- One of a pair of arms in a scissor lifting table. The ram pushes on this pair.
- Datum: the upper pivot, x along the arm, y toward the table.
- x = 0: pressed-in plain bush, 34 mm outside, 12 mm long in the arm. x = 330: centre pin, 30 mm. x = 230, y = 35: ram pin, 30 mm. x = 660: roller axle, 25 mm, welded in.
- The table's underside is 25 mm above the upper pivot. The feet are 25 mm below the roller axle. Shut, the arm slopes down at 9.8° from the pivot.
- Load per arm, shut: from the ram 5.4 kN along the arm and 3.7 kN square to it; 0.86 kN at each end.
- Only pins and rollers may touch the table and feet.
- 120 a year.

The arm bends most at the centre pin: 0.85 kN square to it × 330 mm = 280 N m. It is 49 mm deep there with a 30.3 mm hole, and 12 mm thick. Bending gives 280,000 × 24.5 / 89,800 = 76 MPa, and the ram's thrust adds 5400 / 224 = 24. About 100 MPa in S355 leaves room for a load that stands toward the roller end. The 12 mm also suits the bush.

The ram pin gets a lug of 26 mm radius, which keeps 10.8 mm of metal round the hole. Hollow curves of 80 mm radius lead into it, so no sharp corner sits beside the largest force. With the table shut, the lug's top stays 3.5 mm below the table.

The ends are rounded to 24 and 23 mm, and the upper one is set 1 mm low, so each clears its neighbour by 2 mm. All of it is one laser cut, with the outer edges chamfered 0.5 mm.

CAD program (CadQuery, mm):

```python
"""Outer scissor arm."""

import math
import cadquery as cq

EDGE_BREAK = 0.5  # chamfer of the open cut edges of plates and tubes that are too large to be tumbled


def polar(r, degrees):
    return r * math.cos(math.radians(degrees)), r * math.sin(math.radians(degrees))


RAIL = (50, 40, 5)
SCISSOR = 660
SCISSOR_T = 12
PIN_D, BUSH_D, AXLE_D, RAM_LUG = 30, 34, 25, (230, 35)
SCISSOR_R, SCISSOR_GAP = RAIL[0] / 2, 2  # the arms' ends clear the bed and the feet by the gap, so that only pins and rollers carry the table


def tangents(circles):
    """For each circle of a counter-clockwise outline: where the outline meets it, the middle of its arc, and where it leaves. A negative radius is hollow."""
    normals = []
    for (x0, y0, r0), (x1, y1, r1) in zip(circles, circles[1:] + circles[:1]):
        normals.append(math.degrees(math.atan2(y1 - y0, x1 - x0) - math.acos((r0 - r1) / math.hypot(x1 - x0, y1 - y0))))
    arcs = []
    for k, (x, y, r) in enumerate(circles):
        turn = (normals[k] - normals[k - 1]) % 360 - (360 if r < 0 else 0)
        offsets = [polar(r, normals[k - 1] + turn * share) for share in (0, 0.5, 1)]
        arcs.append([(x + dx, y + dy) for dx, dy in offsets])
    return arcs


def round_circles(circles):
    """A closed outline of arcs and their common tangents."""
    arcs = tangents(circles)
    sketch = cq.Workplane("XY").moveTo(*arcs[-1][2])
    for start, middle, end in arcs:
        sketch = sketch.lineTo(*start).threePointArc(middle, end)
    return sketch.close()


outline = [(0, -SCISSOR_GAP / 2, SCISSOR_R - SCISSOR_GAP / 2), (SCISSOR, 0, SCISSOR_R - SCISSOR_GAP), (RAM_LUG[0] + 100, 105, -80), (*RAM_LUG, 26), (RAM_LUG[0] - 100, 105, -80)]

result = (
    round_circles(outline)
    .extrude(SCISSOR_T)
    .faces("|Z")
    .edges()
    .chamfer(EDGE_BREAK)
    .faces(">Z")
    .workplane(origin=(0, 0, 0))
    .pushPoints([(0, 0)])
    .hole(BUSH_D - 0.1)
    .pushPoints([(SCISSOR / 2, 0), RAM_LUG])
    .hole(PIN_D + 0.3)
    .pushPoints([(SCISSOR, 0)])
    .hole(AXLE_D + 0.2)
)
```
